- The clear hood of a laboratory machine has a painted aluminium bar across its front. This part is the bar's bumper: it takes knocks from hands, bottles and trolleys before metal does.
- Datum: the middle of the bar's front face, which is flat, 614 mm long and 15 mm high.
- Two screw heads stand on that face, 298 mm left and right. Each is 5.7 mm across and 1.65 mm high. They must stay free for a key, and should not be what a trolley hits first.
- Load: a push of 50 N on a short length.
- Indoor light, wiping with alcohol, some solvent vapour.
- 100 a year.

A soft strip that stands higher than the screw heads is enough. At 2 mm it is 0.35 mm proud of them. It is 584 mm long and so ends 292 mm from the middle, 3 mm short of each head, which leaves the key its way.

The 10 mm height leaves 2.5 mm of bar above and below, so no rubber edge overhangs to be peeled off. Corners of 1 mm radius help against peeling too.

EPDM stands light and alcohol. A push of 50 N on 10 mm of length is 0.5 MPa, which it takes elastically. The strip is laser-cut from 2 mm sheet and held by thin double-sided tape, so it needs no holes and can be replaced. Acrylic tape grips bare EPDM poorly and would peel off, so the strip's back is cleaned and coated with the tape maker's primer for EPDM before the tape goes on.

CAD program (OpenSCAD, mm):

```openscad
// Hood strip. Rubber bumper on the hood's bar.

$fn = 96;

hood_strip = [584, 10, 2];
corner_r = 1;

// Extruded rectangle with round corners.
module pad(size, r) {
    linear_extrude(size[2])
        offset(r)
            square([size[0] - 2 * r, size[1] - 2 * r], center = true);
}

pad(hood_strip, corner_r);
```
